In a toy's small reducer this plate closes one side and supports two steel shafts. Take the output axis as datum. The output shaft turns at up to 70 rpm and loads the plate with up to 3 N. Its 3.4 mm collar, 2.65 mm long, runs here between two gears that are pressed against the collar's ends, and the plate must keep the shaft in place endwise. A fixed 2 mm shaft stands 8.5 mm ahead and 8.5 mm above, with up to 2 N on it. The opposite plate reaches over with three 2.4 mm pins: 13 mm behind and 0.5 mm up, 9 mm behind and 12.5 mm up, 11.4 mm ahead and 3.5 mm down. They extend 1.9 mm past their shoulders, and each has three narrow ribs on a 2.6 mm circle, which crush as it is pressed into a 2.4 mm hole. The larger outer gear turns 2.5 mm beyond the inner face. The reducer is stacked on this plate and runs dry. Yearly quantity: 200,000.

Dry running at 70 rpm under 3 N is light work: 3 N on 3.4 × 2.35 mm is 0.4 MPa. The steel collar can run directly in moulded ABS, with no bearing to buy.

The plate is 1.9 mm thick, the length of the pins that press into it. A boss round the output axis lengthens the bearing to 2.35 mm. The collar is 2.65 mm long, so the gears at its ends keep the shaft in place with 0.3 mm of float. The boss stops 0.15 mm short of the outer gear. The bore has 0.08 mm of play.

The fixed shaft stands in a blind seat 1.3 mm deep, 0.02 mm under its size. It stands up by itself while the gears are stacked, and it can't work through. The outline runs round the pins and the two shafts.

The part in build123d (millimetres):

```python
"""Gear cover. The reducer is stacked on it: it holds the fixed lay shaft, and the output shaft by its collar.
x forward, y up, with the output axis at (0, 44.5); z = 0 is the inner face, the reducer's gears lie below it and the larger outer gear above the plate"""

import math
from build123d import *

LEAD = 0.3  # lead-in chamfer
DEEP_DRAFT = 0.6  # degrees, on the boss; the bores are straight
DRIVE_Y = -9.8
OUTPUT = (0.0, 44.5)
FINE = 0.5
PINION, STAGE, SPUR = (8, 0.5, 2.67), (10, 0.5, 3.2), (38, -0.5, 9.75)  # on the motor; the two rings of teeth of a compound gear
LAY_ANGLE = 45
LAY_CENTRES, MOTOR_CENTRES = [FINE * (small[0] + SPUR[0]) / 2 for small in (STAGE, PINION)]
LAY = (OUTPUT[0] + LAY_CENTRES * math.cos(math.radians(LAY_ANGLE)), OUTPUT[1] + LAY_CENTRES * math.sin(math.radians(LAY_ANGLE)))
STEEL_D = 2.0
STEEL_PLAY = 0.08
OUTPUT_COLLAR_D = 3.4
LAY_SEAT = 1.3
LAY_TIGHT = 0.02
WHEEL_PITCH = 2.5
FLOAT = 0.15
WHEEL_YS = [2.7 - k * WHEEL_PITCH for k in range(4)]  # backs of the four wheels, on the lay shaft and the output shaft in turn
COVER_Y = WHEEL_YS[2] - 2 * WHEEL_PITCH
COVER_T = 1.9
COVER_OUTLINE = [(-16.4, 42), (-6, 42), (-3, 40.5), (3.5, 40.5), (11, 38), (14.6, 41.5), (12.5, 47), (12.5, 56), (-11.5, 61), (-13, 55)]
PILLARS = [(-13.0, 45.0), (-9.0, 57.0), (11.4, 41.0)]
PILLAR_PIN_D = 2.4


def turned(profile):
    """A body of revolution about Z from its (radius, z) corners."""
    with BuildPart() as body:
        with BuildSketch(Plane.XZ):
            Polygon(*profile, align=None)
        revolve(axis=Axis.Z)
    return body.part


def bore(d, z0, z1, lead0=LEAD, lead1=LEAD):
    """A hole from z0 up to z1, with a lead-in at either mouth."""
    r = d / 2
    low = [(r + lead0, z0), (r, z0 + lead0)] if lead0 else [(r, z0)]
    high = [(r, z1 - lead1), (r + lead1, z1)] if lead1 else [(r, z1)]
    return turned([(0, z0), *low, *high, (0, z1)])


def post(d, z0, z1):
    """A drafted round boss, d across at its root z0."""
    return turned([(0, z0), (d / 2, z0), (d / 2 - abs(z1 - z0) * math.tan(math.radians(DEEP_DRAFT)), z1), (0, z1)])


boss = COVER_Y - DRIVE_Y - FLOAT
with BuildPart() as cover:
    with BuildSketch() as outline:
        Polygon(*COVER_OUTLINE, align=None)
        fillet(outline.vertices(), 2.0)
    extrude(amount=COVER_T)
    with Locations(LAY):
        add(bore(STEEL_D - LAY_TIGHT, 0, LAY_SEAT, 0.2, 0), mode=Mode.SUBTRACT)
    with Locations(OUTPUT):
        add(post(5.4, COVER_T, boss))
        add(bore(OUTPUT_COLLAR_D + STEEL_PLAY, 0, boss, 0.2, 0), mode=Mode.SUBTRACT)
    with Locations(*PILLARS):
        add(bore(PILLAR_PIN_D, 0, COVER_T, 0.2, 0), mode=Mode.SUBTRACT)

result = cover.part
```
